- The nose of a light racing robot slides on two of these.
- Datum: the point on the track under an M2 screw's axis.
- The sensor board's flat underside is 3.0 mm above the track. The screw's pan head, 4 mm across and 1.6 mm high, hangs from it on the axis.
- A row of sensors has its centre line 6.3 mm ahead of the axis and must stay clear.
- Load: up to 0.4 N, at up to 3 m/s.
- The robot also swings sideways and turns on the spot, so motion comes from every direction.
- Track panels meet with steps of up to 1 mm.
- 4 are needed each year.

Steps can come from any side, so the skid is a body of revolution. Its tip has a 6 mm radius, which runs into a 24° cone that ends 1.2 mm above the track. A 1 mm edge therefore always meets a slope and lifts the nose; a plain cylinder would butt against it.

The outside is 8 mm across, which keeps 2.3 mm to the sensors' centre line. A pocket 4.1 mm wide and 1.7 mm deep fits over the screw's head. The head centres the skid and takes sideways knocks, so the glue to the board only has to hold it on. Under the head 1.3 mm of solid material is left on the axis, and 0.9 mm at the pocket's edge, where the round tip has risen.

PA6 slides well and wears slowly. Turning from bar gives the whole shape, and four a year need no mould.

The part in CadQuery (millimetres):

```python
"""Skid. A solid sole on the floor; the head of a front screw centres it from above and takes its knocks."""

import math
import cadquery as cq

M2_HEAD_D = 4
M2_HEAD_H = 1.6
MOTOR_H = 10
TYRE_D = 27
SHIM_T = 2
AXLE_Z = TYRE_D / 2
DECK_Z = AXLE_Z - MOTOR_H / 2 - SHIM_T  # top of the main board
SPACER_H = 2.5
BAR_T = 1
BAR_TOP_Z = DECK_Z - SPACER_H
BAR_Z = BAR_TOP_Z - BAR_T
SKID_D, SKID_RAMP, SKID_SOLE_R = 8, 24, 6  # a cone with a round tip, which rides up track joints of 1 mm and tape from any side
SKID_BORE, SKID_DEPTH = M2_HEAD_D + 0.1, M2_HEAD_H + 0.1
SOLE_MID = (SKID_SOLE_R * math.sin(math.radians(SKID_RAMP / 2)), SKID_SOLE_R * (1 - math.cos(math.radians(SKID_RAMP / 2))))
SOLE_END = (SKID_SOLE_R * math.sin(math.radians(SKID_RAMP)), SKID_SOLE_R * (1 - math.cos(math.radians(SKID_RAMP))))  # radius, height
RAMP_END = (SKID_D / 2, SOLE_END[1] + (SKID_D / 2 - SOLE_END[0]) * math.tan(math.radians(SKID_RAMP)))

skid = (
    cq.Workplane("XZ")
    .moveTo(0, 0)
    .threePointArc(SOLE_MID, SOLE_END)
    .lineTo(*RAMP_END)
    .lineTo(SKID_D / 2, BAR_Z)
    .lineTo(0, BAR_Z)
    .close()
    .revolve(360, (0, 0, 0), (0, 1, 0))
    .faces(">Z")
    .workplane(origin=(0, 0, BAR_Z))
    .hole(SKID_BORE, SKID_DEPTH)
)

result = skid
```
